One plate a year, to carry both flapping drives of a swimming robot. Datum: centre of its rear face, x across, y up, z forward, in mm.

- Seat: a flat recess in a printed hull, 210 × 38.6, with M3 threads at (±74, ±12). An opening of 130 × 28 behind it takes the servos.
- Two servos, with output axes at x = ±40. Their cases, 41.8 × 20.2, and their lug holes, 48 × 10 apart, are centred on x = ±29.6. The 2.5 thick lugs lie against the rear face.
- Two fixed axles of 8 at x = ±96, pressed in from behind up to their heads of 10 × 1.5, and 8.02 thick where they are pressed; the rotating shoulders start 12 ahead of the datum.
- Two round rubber stops, 18 across, at x = ±75.8 and at the same height, each held by an M5 screw.
- Loads: 10.4 N m bending on each axle, and about 540 N on a stop.
- Fresh water.

Each servo drives its shoulder through a link, so the 56 mm between their axes must hold. I put both sides on one plate of 6061-T6 and mill it, since printed plastic would creep under the axles. Anodising protects it in the water.

The plate is 208 × 38 × 4. At 4 thick, an M3 × 6 screw through a servo lug still finds 3.5 of thread. Windows with 0.3 of play let the cases through.

An axle needs more length than 4 to resist 10.4 N m. A raised boss, 14 wide and 12 high overall, therefore runs from each axle to its stop and carries both. Even beside the axle's bore it has 6 × 12²/6 = 144 mm³, so bending stays under 75 MPa. The press fit, 0.02 over in a bore of 8, adds about 133 MPa in the walls of 3 beside it. Together that is under 210 MPa, still below the 240 at which 6061-T6 yields. A counterbore of 10.6 × 1.7 behind each axle sinks its head below the seat.

Bores, windows and bosses are cut from the front in one clamping, which keeps the axes true. The plate is then turned over for facing and the counterbores.

The model, in CadQuery:

```python
"""Adaptor plate. Carries both front servos, both roll pins and their buffers. x runs across the robot and z forward."""

import math
import cadquery as cq

RIGHT, LEFT = -1, 1
SIDES = (RIGHT, LEFT)
BOTH = (1, -1)
ROLL_TRAVEL = 45
M3 = 3
M3_CLEAR = 3.4
PANEL_GAP = 0.3
MOUNT_X = 133
SERVO_L = 41.8
SERVO_W = 20.2
SERVO_OFFSET = 10.4
LUG_PITCH_L = 48
LUG_PITCH_W = 10
ROLL_Y = 96
CRANK_Y = 40
PLATE_T, PLATE_HALF_H, PLATE_WAIST_Y, PLATE_END_Y, PLATE_END_H, PLATE_SCREW_Y, PLATE_SCREW_Z = 4, 19, 82, 104, 8, 74, 12
SERVO_WINDOWS = [(s * (CRANK_Y - SERVO_OFFSET), 0) for s in SIDES]
PLATE_LUG_HOLES = [(x + a * LUG_PITCH_L / 2, b * LUG_PITCH_W / 2) for x, _ in SERVO_WINDOWS for a in BOTH for b in BOTH]
ROLL_BORE = 8
BUSH_FLANGE_T = 1
CARRIER_X = 146
LEVER_R = 4.5
PIVOT_BOSS_D, WINDOW_PLAY, WINDOW_R = 14, 0.3, 2
PIVOT_BOSS_H = CARRIER_X - MOUNT_X - BUSH_FLANGE_T
ROLL_STOP = ROLL_TRAVEL + 3
BUFFER_D = 18
BUFFER_Y = ROLL_Y - (LEVER_R + BUFFER_D / 2) / math.cos(math.radians(ROLL_STOP))
PIN_HEAD_D = 10
PIN_SINK = 1.7
PIN_THREAD = 5


half = [(-PLATE_END_Y, PLATE_END_H), (-PLATE_WAIST_Y, PLATE_HALF_H), (PLATE_WAIST_Y, PLATE_HALF_H), (PLATE_END_Y, PLATE_END_H)]

plate = (
    cq.Workplane("XY")
    .polyline(half + [(x, -y) for x, y in reversed(half)])
    .close()
    .extrude(PLATE_T)
    .edges("|Z").edges("<Y or >Y").fillet(10)
    .edges("|Z").edges("<X or >X").fillet(6)
)

bosses = (
    cq.Workplane("XY")
    .pushPoints([(s * (ROLL_Y + BUFFER_Y) / 2, 0) for s in SIDES])
    .slot2D(ROLL_Y - BUFFER_Y + PIVOT_BOSS_D, PIVOT_BOSS_D)
    .extrude(PIVOT_BOSS_H)
)

windows = (
    cq.Workplane("XY")
    .pushPoints(SERVO_WINDOWS)
    .rect(SERVO_L + 2 * WINDOW_PLAY, SERVO_W + 2 * WINDOW_PLAY)
    .extrude(PIVOT_BOSS_H)
    .edges("|Z").fillet(WINDOW_R)
)

roll_pins = [(s * ROLL_Y, 0) for s in SIDES]
buffer_pins = [(s * BUFFER_Y, 0) for s in SIDES]

result = (
    plate.union(bosses)
    .cut(windows)
    .pushPoints(PLATE_LUG_HOLES).circle(M3 / 2).cutBlind(PIVOT_BOSS_H)
    .rarray(2 * PLATE_SCREW_Y, 2 * PLATE_SCREW_Z, 2, 2).circle(M3_CLEAR / 2).cutBlind(PIVOT_BOSS_H)
    .pushPoints(roll_pins).circle(ROLL_BORE / 2).cutBlind(PIVOT_BOSS_H)
    .pushPoints(buffer_pins).circle(PIN_THREAD / 2).cutBlind(PIVOT_BOSS_H)
    .pushPoints(roll_pins).circle(PIN_HEAD_D / 2 + PANEL_GAP).cutBlind(PIN_SINK)
)
```
